Two bars tie the left and right wheel arms of an outdoor robot into one swinging frame, one ahead of the drive motors and one behind. They also have to meet a kerb before the motors do.

Taking the wheel axle as datum:
- The bar's axis runs parallel to it, 62 mm away horizontally and 31.5 mm below.
- The arms are steel plates with inner faces 300 mm apart and outer faces 320 mm apart. Nothing may stand out beyond the outer faces.
- The motors are 90 mm in diameter about the axle, and the gearbox flanges 96 mm.
- The ground is 82.5 mm below; keep at least 30 mm of clearance.
- A kerb may push with 410 N anywhere along the bar.

60 a year, exposed to water and grit.

To shield the motors the bar must reach lower than 45 mm under the axle, so its radius has to exceed 13.5 mm. The gearbox flange limits it to about 21 mm. A 30 mm round tube fits: its underside lies 46.5 mm down, 1.5 mm below the motors, with 36 mm left to the ground.

A tube resists the twist between the two arms better than a flat bar of the same weight. I use S235 with a 5 mm wall. The 10 mm arm plates give way a little to the bar's ends, so I count these as free to turn. The kerb's 410 N at mid-span then gives 410 x 300 / 4 = 31 N·m, or about 14 MPa, so the wall is there for dents rather than bending.

It is sawn to 314 mm. Each end stops 3 mm inside the arm's outer face, which leaves a step for the weld and keeps the bead within the arm. The bar is zinc plated with the welded frame. The zinc hardly reaches into the 20 mm bore, which stays open to water at both ends, so the bore must be sprayed with cavity wax after plating.

The model, in CadQuery:

```python
"""Cross bar, drawn about its own axis, with z along the bar and z = 0 midway between the arms. Welded into both arms while a mandrel holds their rough gearbox bores in line; these are bored to size afterwards."""

import cadquery as cq

THICK = 10
ARM_S = 150
CROSS_D = 30
CROSS_T = 5
CROSS_SHORT = 3

CROSS_L = 2 * (ARM_S + THICK - CROSS_SHORT)

result = (
    cq.Workplane("XY", origin=(0, 0, -CROSS_L / 2))
    .circle(CROSS_D / 2)
    .circle(CROSS_D / 2 - CROSS_T)
    .extrude(CROSS_L)
)
```
